Blade for a two-blade drone rotor that turns anticlockwise seen from above. Make 8,000 a year, all alike.
- Datum: the fold pivot, parallel to the rotor axis and 44 mm from it.
- Lift per blade: 102 N at 2,270 rpm for no more than 5.5 N m; 225 N at 3,300 rpm.
- Pull on the pivot at 3,300 rpm: 6 kN at most.
- Pivot insert: an aluminium eye 22 mm in diameter and 14 mm long; its last 4 mm at each end taper by 0.4 mm in radius. It must be locked into the blade.
- The root lies between bush flanges 14 mm apart.
- It folds 91 degrees either way, until its edge meets fixed ribs. These stand 15 mm either side of the line from pivot to rotor axis, and end 24.6 mm short of the pivot.
- Tip radius: 600 mm at most.
- Rain, sun, grit, chemicals, rough handling.

A twisted wing in these numbers calls for moulding. I use PA6-GF30 and mould it round the eye, whose tapered ends lock it in.

The tip is at 546 mm from the rotor axis. The chord is 87.6 mm at 130 mm radius and 23.3 mm at the tip, and the angle falls from 21.5 to 9 degrees, because the tip moves faster.

The root is 48.6 mm wide, so at 90 degrees of fold its edge is still 0.3 mm from the ribs, and 13.6 mm thick. Solid nylon that thick would sink and hold voids, so narrow slots core both faces down to a 2.4 mm web. They run along the pull. Beside the eye about 240 mm2 is left, and 5.2 kN gives some 22 MPa on average.

The wing is up to 6.1 mm thick for stiffness. The blade rises by 1 degree, so its pull relieves the root of part of the lift. Flutter at top speed has to be tested.

The model, in CadQuery:

```python
"""CCW blade."""

from math import cos, radians, tan, tanh
import cadquery as cq

ROTOR_R = 546  # the rotor is 43 inch in diameter
BLADE_PIVOT = 44
ROOT_D, ROOT_T, EYE_D, EYE_LONG, EYE_TAPER = 48.6, 13.6, 22, 14, (0.4, 4)  # the blade's root is moulded round an aluminium eye, whose tapered ends key it
ROOT_SLOTS, SLOT_W, SLOT_DRAFT, ROOT_WEB = [(3.6, 14.4), (10.8, 9.2), (17.2, 0)], 2.6, 1.5, 2.4  # six slots core each face of the root, along the load: y, and x where they start; the outer two join round the eye
ROOT_ROWS = [(BLADE_PIVOT, ROOT_D / 2, -ROOT_D / 2, ROOT_T, 0), (60, 24.3, -24.3, 12.9, 1), (76, 24.7, -28, 11.2, 6), (92, 25.5, -37.5, 8.8, 13), (110, 26.5, -48.5, 6.5, 19), (130, 27.5, -54, 5.9, 21.5)]
WING_ROWS = [ROOT_ROWS[-1], (200, 28, -54, 6.1, 19.5), (270, 25, -45, 6.1, 16.5), (350, 21, -35, 6.1, 14), (430, 16, -27, 5.4, 11.5), (495, 11, -22, 4.2, 10), (ROTOR_R, 4, -19, 2.8, 9)]
BLADE_SECTION = {0: (0, 0), 0.04: (0.58, 0.52), 0.15: (0.97, 0.95), 0.35: (1, 1), 0.65: (1, 0.67), 0.85: (0.97, 0.24), 0.96: (0.58, 0.06), 1: (0, 0)}  # along the chord: share of the thickness, at the root and in the wing
BLADE_CAMBER, WING_BLEND, BLADE_CONE = 0.05, 24, 1  # of the chord; length over which the root blends into the wing; degrees by which the blade rises, so that its pull relieves the root of its lift; its droop at rest is left out


def cone(d, start, end, draft, at):
    """A boss or core pin, d across at its start."""
    height = abs(end - start)
    direction = cq.Vector(0, 0, 1 if end > start else -1)
    return cq.Solid.makeCone(d / 2, d / 2 - height * tan(radians(draft)), height, cq.Vector(*at, start), direction)


def wing_share(row):
    """How far the root's section has become the wing's."""
    return tanh((row[0] - BLADE_PIVOT) / WING_BLEND) ** 2


def blade_middle(row, y):
    """Height of a section's camber line."""
    r, lead, trail, thick, angle = row
    along = (y - lead) / (trail - lead)
    return (r - BLADE_PIVOT) * tan(radians(BLADE_CONE)) + wing_share(row) ** 2 * 4 * BLADE_CAMBER * (lead - trail) * along * (1 - along) + y * tan(radians(angle))


def blade_point(row, hand, along, skin):
    """A point of a section: along runs from the leading edge (0) to the trailing edge (1), skin from -1 below to 1 above."""
    r, lead, trail, thick, angle = row
    wing, (shank, foil), y = wing_share(row), BLADE_SECTION[along], lead + (trail - lead) * along
    half = ((thick - 1) * (wing * foil + (1 - wing) * shank) + 1) / 2 / cos(radians(angle))
    return cq.Vector(r - BLADE_PIVOT, hand * y, blade_middle(row, y) + skin * half)


def blade_section(row, hand):
    stations = list(BLADE_SECTION)
    upper, lower = ([blade_point(row, hand, along, skin) for along in stations] for skin in (1, -1))
    return cq.Wire.assembleEdges([
        cq.Edge.makeSpline(upper, parameters=stations),
        cq.Edge.makeLine(upper[-1], lower[-1]),
        cq.Edge.makeSpline(lower, parameters=stations),
        cq.Edge.makeLine(lower[0], upper[0]),
    ])


def blade_lofts(hand):
    return [cq.Solid.makeLoft([blade_section(row, hand) for row in rows]) for rows in (ROOT_ROWS, WING_ROWS)]


def root_slots(hand, face):
    """Those in the upper (1) or the lower face (-1). They fade out where the root has thinned to the wing."""
    deep, rows = 8, ROOT_ROWS[1:]
    section = lambda y, floor: [(y + side * (SLOT_W / 2 + up * tan(radians(SLOT_DRAFT))), floor + face * up) for side, up in ((-1, 0), (1, 0), (1, deep), (-1, deep))]
    slots = (
        cq.Workplane("YZ")
        .polyline(section(ROOT_SLOTS[-1][0], face * ROOT_WEB / 2))
        .close()
        .revolve(180, (0, 0, 0), (0, 1, 0))
    )
    for y, start in [(side * y, start) for y, start in ROOT_SLOTS for side in (1, -1)]:
        floors = [(start, face * ROOT_WEB / 2), *[(row[0] - BLADE_PIVOT, blade_middle(row, y) + face * (4.6 if row is rows[-1] else ROOT_WEB / 2)) for row in rows if row[0] > BLADE_PIVOT + start + 5]]
        wires = [cq.Wire.makePolygon([cq.Vector(x, *p) for p in section(hand * y, floor)], close=True) for x, floor in floors]
        slots = slots.union(cq.Solid.makeLoft(wires, True))
        if start:
            slots = slots.union(cone(SLOT_W + 0.4, face * (ROOT_WEB / 2 - 0.3), face * deep, -SLOT_DRAFT, (start, hand * y)))
    return slots


def eye_profile(half):
    """The outside of the blade's eye, from below."""
    r, waist = EYE_D / 2, EYE_LONG / 2 - EYE_TAPER[1]
    end = r - (half - waist) * EYE_TAPER[0] / EYE_TAPER[1]
    return [(end, -half), (r, -waist), (r, waist), (end, half)]


hand = 1

root, wing = blade_lofts(hand)
half_section = (
    cq.Face.makeFromWires(blade_section(ROOT_ROWS[0], hand))
    .intersect(cq.Solid.makeBox(2, ROOT_D, 20, cq.Vector(-1, EYE_D / 4, -10)))
    .Faces()[0]
)
root_end = cq.Workplane("YZ").newObject([half_section]).revolve(180, (0, 0, 0), (0, 1, 0))
eye = (
    cq.Workplane("XZ")
    .polyline([(0, -EYE_LONG), *eye_profile(EYE_LONG), (0, EYE_LONG)])
    .close()
    .revolve(360, (0, 0, 0), (0, 1, 0))
)

part = cq.Workplane(obj=root).union(wing).union(root_end)
for face in (1, -1):
    part = part.cut(root_slots(hand, face))

result = part.cut(eye)
```
